A servomotor's rotor is balanced in two planes after it is complete. One plate at each end of its magnet core provides the place for that correction.

- Seat: shaft, 46 mm across, knurled; the plate lies against the core's end.
- Magnets on the core reach from radius 51 to 54.5 mm, and end 0.25 mm short of the plate.
- The finished rotor has to pass through a 112 mm bore.
- Unbalance to correct: up to 160 g mm in each plane.
- Correction must not add loose parts; speed is 3,000 rpm.
- 10,000 plates a year.

Taking metal away leaves nothing that can come loose, so the plate is solid stock to be drilled from its rim towards the axis.

It is aluminium because it lies only 0.25 mm from the magnets' ends. Steel there would lead part of their flux straight back into the core.

The diameter is 108 mm, which passes the 112 mm bore with 2 mm all round. At 8 mm thick, the plate takes a 5.5 mm drill with 1.25 mm left on each side. One hole 20 mm deep removes 475 mm³, or 1.27 g, at a mean radius of 44 mm: 56 g mm. Ten holes 12° apart add up to about 460 g mm, nearly three times the need.

A plain disc with one hole is stamped in a single stroke. Its 45.92 mm bore is pressed onto the seat.

The part in FreeCAD (millimetres):

```python
"""Balancing plate. Solid stock for balancing the finished rotor, brake hub and all: its rim lies free, and is drilled towards the axis."""

import FreeCAD as App
import Part
from FreeCAD import Vector

core_seat_d = 46
core_grip = 0.08
plate_d, plate_t = 108, 8
core_bore = core_seat_d - core_grip

# A hole of 5.5 x 20 takes off 56 g mm, and ten at 12 deg 460, where key, magnets and run-out leave up to 160 a plane and G2.5 allows 30.
# The holes differ from rotor to rotor and aren't drawn
plate = Part.makeCylinder(plate_d / 2, plate_t)
plate = plate.cut(Part.makeCylinder(core_bore / 2, plate_t + 2, Vector(0, 0, -1)))

result = plate
Part.show(result)
```
